- Hangs an upright Z module on a horizontal X carriage.
- Datum: middle of the carriage's four mounting threads, on their face; x right, z up, forward is toward the module.
- Carriage: M5 threads at x ±33, z ±44.
- Z module: 88 mm wide, its top at z 205. M5 screws come from inside it at x ±32, z -17 and 148. Its top plate has M5 holes at x ±34.
- Left side: a transformer bracket with M5 holes at z 157 and 178. Right side: a cable clip, M5, at z 158.
- An 8 mm steel pin at x -34, z 63 must point back to trip sensors.
- Near both ends of the X travel the plate passes over the beam's feet. Their tops are at z -50, and they reach 9 mm ahead of the carriage's face.
- Tips push up with 242 N, 93 mm ahead of the module's back.
- 40 a year, indoors.

Two screw patterns overlap here, so the order of fitting shapes the part. The plate goes onto the carriage first. Its four M5 heads sink 5.5 mm into the front, and the module's flat back then covers them.

The tip load makes 242 x (0.093 + 0.012) = 25 N m at the carriage. Over 88 mm between the upper and lower screws that is about 145 N on each, which M5 carries easily. Thickness follows from the edges: 12 mm leaves 3.5 mm on each side of the M5 threads for bracket, clip and top plate. More would only push the tips forward.

The outline is 88 x 254 mm, as wide as the module and level with its top. Its lower edge, at z -49, clears the beam's feet by 1 mm, so it can't go lower. The pin sits in a reamed press-fit hole. 6061-T6 is milled from both faces, and the edges are tapped in a jig.

CAD program (build123d, mm):

```python
"""Carriage plate. Joins the X carriage to the Z module; the origin is on the Z module's screw, 48 mm ahead of the brief's datum, and y points back."""

import math
from itertools import product as every
from types import SimpleNamespace as Sizes
from build123d import *

UP = (0, 0, 1)
RIGHT = (1, 0, 0)
LEFT = (-1, 0, 0)
FRONT = (0, -1, 0)


def grid(xs, ys, zs):
    """Every point with one of these x, y and z; a single number stands for itself."""
    return [Vector(p) for p in every(*(v if isinstance(v, (tuple, list)) else (v,) for v in (xs, ys, zs)))]


def both(half, middle=0):
    return (middle - half, middle + half)


def row(count, pitch, middle=0):
    return [middle + (k - (count - 1) / 2) * pitch for k in range(count)]


PITCH = {3: 0.5, 4: 0.7, 5: 0.8, 6: 1, 8: 1.25, 16: 2}
CLEARANCE = {3: 3.4, 4: 4.5, 5: 5.5, 6: 6.6, 8: 9}
LEAD_IN = 0.5
DOWEL_GRIP = {3: 0.015, 5: 0.02, 8: 0.03}
RAIL_15 = Sizes(w=15, h=15, waist=11, pitch=60, m=4, sink=5.3, top=28, gap=4.3, wide=34, long=61.4, steel=39.4, along=26, across=26, deep=5, length=1180, count=20)
RAIL_12 = Sizes(w=12, h=8, waist=10, pitch=25, m=3, sink=4.5, top=13, gap=3, wide=27, long=34.7, steel=21.7, along=15, across=20, deep=3.5, length=220, count=9)
SENSOR = (26, 8, 8)
SENSOR_GAP = 1
SHAFT_Z = 1026
Y_TOP = 36
BEAM_AT = 415
PLATE = (350, 150, 20)
PLATE_Z = SHAFT_Z + Y_TOP
ANGLE = (200, 30, 90, 10)
X = Sizes(back=60, box=20, web=12, half=50, wall=6, front=-10, rail=RAIL_15, rail_z=22, blocks=32, ends=(-65, 85), face=-22, wing=-12, ear=-31, ear_z=44, ear_x=(-33, 33), ear_m=5, pocket=17, floor=8, sink=6.5,
          cover=38, cover_t=4, d=16, lead=20, nut=32, flange=53, flats=38, circle=42, bearing=(12, 28, 8), far=(12, 28, 8), circlip=None, lock=21, stub=10, stub_l=20, thread=1205,
          body=(-760, 640), rail_x=-22, seat=582, block=25, block_m=6, block_z=30, cap=16, buffer_y=-12, buffer_z=34, flat=0, shim=20)
Z = Sizes(back=36, box=0, web=8, half=44, wall=5, front=-8, rail=RAIL_12, rail_z=18, blocks=18, ends=(-36, 60), face=-15, wing=-10, ear=-23, ear_z=47.5, ear_x=(-16, 18), ear_m=4, pocket=13, floor=7, sink=3,
          cover=31, cover_t=3, d=12, lead=5, nut=24, flange=42, flats=30, circle=32, bearing=(10, 26, 8), far=(8, 22, 7), circlip=0.8, lock=18, stub=8, stub_l=20, thread=246,
          body=(1097, 1357), rail_x=1215, seat=1341, block=24, block_m=5, block_z=28, cap=None, buffer_y=-9.5, buffer_z=29, flat=0.5, shim=19)
for _a in (X, Z):
    _a.floor_y = _a.back - _a.web  # the rails' seat
    _a.rear = _a.back + _a.box  # a closed box behind the web keeps the beam from twisting
    _a.rib = _a.rail_z - _a.rail.w / 2  # half the rib between the seats, which lines up rails, bearing blocks and motor block
    _a.seats = (_a.rib, _a.half - _a.wall - 0.5)
    _a.block_y = _a.floor_y - _a.rail.top  # the top of the guide blocks
    _a.cover_y = _a.face - 2
    _a.inside = _a.half - _a.wall - 1
    _a.length, _a.middle = _a.body[1] - _a.body[0], sum(_a.body) / 2
    _a.block_end = _a.seat + 2 * _a.bearing[2]
    _a.block_sink = _a.block_m + 0.2
    _a.rail_holes = grid(row(_a.rail.count, _a.rail.pitch, _a.rail_x), _a.floor_y, both(_a.rail_z))
    _along = [x + d for x in both(_a.blocks) for d in both(_a.rail.along / 2)]
    _a.outer_holes = grid(_along, _a.face, both(_a.rail_z + _a.rail.across / 2))
    _a.inner_holes = grid(_along, _a.block_y - _a.floor, both(_a.rail_z - _a.rail.across / 2))
    _a.ear_holes = grid(_a.ear_x, _a.ear, both(_a.ear_z))
    _a.nut_holes = grid(0, both(_a.circle / 2 * math.sin(math.radians(30))), both(_a.circle / 2 * math.cos(math.radians(30))))
    _a.block_holes = grid(-_a.block / 2, _a.floor_y, both(_a.block_z))
    _a.buffers = grid(0, _a.buffer_y, both(_a.buffer_z))
BEAM_Z = PLATE_Z + 2 * PLATE[2] + X.half
BEAM_BACK = BEAM_AT + PLATE[1] / 2 - ANGLE[1]
HEAD_X = -302
SADDLE_T = 12
HEAD = Vector(HEAD_X, BEAM_BACK - X.rear + X.ear - SADDLE_T - Z.back, 0)  # the Z screw's line
DOG_D = 8
DOG_X = -34
DOG_Z = X.half + SENSOR[2] + SENSOR_GAP + DOG_D / 2
Z_BODY_HOLES = grid((1135, 1300), Z.floor_y, both(32))
SADDLE_TOP_HOLES = grid(0, Z.back + SADDLE_T / 2, both(34))
TRANSFORMER_AT = Vector(HEAD_X - Z.half, 462, 1294)
TRANSFORMER_HOLES = grid(0, HEAD.Y + Z.back + SADDLE_T / 2 - TRANSFORMER_AT.Y, (15, 36))
CLIP_AT = Vector(HEAD_X + Z.half, HEAD.Y + Z.back + SADDLE_T / 2, 1310)  # its screw
HOLES = []  # a list of every hole cut in the plate


def facing(point, way):
    """A place at the point, with its z along the way."""
    return Location(Plane(origin=point, z_dir=way))


def moved(place, points):
    place = place if isinstance(place, Location) else Pos(place)
    return [(place * Pos(p)).position for p in points]


def block(xs, ys, zs, mode=Mode.ADD):
    """A box between these x, y and z."""
    with Locations(tuple(sum(v) / 2 for v in (xs, ys, zs))):
        Box(*(abs(v[1] - v[0]) for v in (xs, ys, zs)), mode=mode)


def turned(*outline):
    """The solid that an outline of (radius, z) makes about z."""
    return Solid.revolve(Face(Wire.make_polygon([(r, 0, z) for r, z in outline])), 360, Axis.Z)


def holes(kind, points, way, outline, **sizes):
    """Holes of one outline (radius, depth), sunk into a face that looks along the way."""
    with Locations(*[facing(p, way) for p in points]):
        add(turned((0, 0), *[(r, -z) for r, z in outline], *([(0, -outline[-1][1])] if outline[-1][0] else [])), mode=Mode.SUBTRACT)
    HOLES.extend(Sizes(kind=kind, at=Vector(p), way=Vector(way), **sizes) for p in points)


def drilled(points, way, d, depth, through=True):
    holes("drilled", points, way, [(d / 2, 0), (d / 2, depth)], d=d, depth=depth, through=through)


def cleared(points, way, m, depth):
    drilled(points, way, CLEARANCE[m], depth)


def tapped(points, way, m, depth, through=False):
    core, run_out = m - PITCH[m], depth + 3 * PITCH[m]
    point = [] if through else [(core / 2, depth), (core / 2, run_out), (0, run_out + 0.3 * core)]
    holes("tapped", points, way, [(m / 2, 0), (m / 2, depth), *point], d=m, depth=depth, through=through, pitch=PITCH[m])


def seated(points, way, d, depth, through=True):
    """Reamed or bored to H7, with a lead-in."""
    holes("seated", points, way, [(d / 2 + LEAD_IN, 0), (d / 2, LEAD_IN), (d / 2, depth)], d=d, depth=depth, through=through)


top, origin = Z.body[1] - BEAM_Z, HEAD + (0, 0, BEAM_Z)
with BuildPart() as plate:
    block(both(Z.half), (Z.back, Z.back + SADDLE_T), (-X.ear_z - 5, top))
    cleared([(p.X, Z.back, p.Z) for p in X.ear_holes], FRONT, 5, SADDLE_T)
    drilled([(p.X, Z.back, p.Z) for p in X.ear_holes], FRONT, 9, 5.5, through=False)
    tapped([(p.Z, Z.back, p.X - BEAM_Z) for p in Z_BODY_HOLES], FRONT, 5, SADDLE_T, through=True)
    tapped([(p.Z, p.Y, top) for p in SADDLE_TOP_HOLES], UP, 5, 14)
    seated([(DOG_X, Z.back, DOG_Z)], FRONT, DOG_D - DOWEL_GRIP[DOG_D], SADDLE_T)
    tapped(moved(TRANSFORMER_AT - origin, TRANSFORMER_HOLES), LEFT, 5, 12)
    tapped([CLIP_AT - origin], RIGHT, 5, 12)

result = plate.part
```
